Three parallel belt conveyors, which carry glass sheets, rest on a welded stand. This piece is the stand's upper side member, lying across the belts.

Distances are along its length from the middle belt:
- Belt seats, each 40 mm long, are welded on top at −375, 0 and +375 mm.
- Legs of 50 × 50 mm tube meet its underside at −245 and +340 mm. Cross members join its inner side at the same places.
- Each seat brings about 300 N. A fitter may also lean on any point with 1 kN.
- Both ends will be closed by welded caps.
- The member's top is the height reference for the belts.
- Dry hall; two a station, 120 a year.

Square tube suits a member that is welded to on three sides. I use the legs' own size, 50 × 50 × 2 mm in S235, so the joints are flush and the stand needs one stock section.

The length is 800 mm. The outer seats end at ±395 mm, which leaves 5 mm at each end for their welds.

The hardest case is a fitter leaning on the front end, 155 mm beyond the leg's middle. 1 kN gives 155 N m, and a modulus of 5,700 mm³ turns this into 27 MPa. The belts' own 300 N at the front seat, 130 mm out, adds about 7 MPa.

Caps close both ends, so hot air would blow through the last weld. A 4.5 mm hole in the underside, 40 mm from the front end, lets it out where bending is small and dirt does not fall in. The member must not be welded in back to front: the hole would then lie at +360 mm, where the rear leg covers it.

The model, in OpenSCAD:

```openscad
// Stand runner. x is from the middle belt, with the front end at -x; z is from the tube's middle, 25 below its top.

$fn = 96;

eps = 0.01;

vent = 4.5;  // lets the air out of a tube that welding closes
stand = [50, 50, 2, 4];  // width, height, wall, outer corner radius
runner_y = [-480, 320];  // front and rear end, from the station's zero, 80 behind the middle belt; only the length is used here

module rect(w, h, r) {
    offset(r) square([w - 2 * r, h - 2 * r], center = true);
}

// Runs along x, centred on the origin.
module tube(size, length) {
    w = size[0];
    h = size[1];
    wall = size[2];
    r = size[3];
    rotate([90, 0, 90])
        linear_extrude(length, center = true)
            difference() {
                rect(w, h, r);
                rect(w - 2 * wall, h - 2 * wall, r - wall);
            }
}

length = runner_y[1] - runner_y[0];

difference() {
    tube(stand, length);
    translate([40 - length / 2, 0, -stand[1] / 2 - eps])
        cylinder(d = vent, h = stand[2] + 2 * eps);
}
```
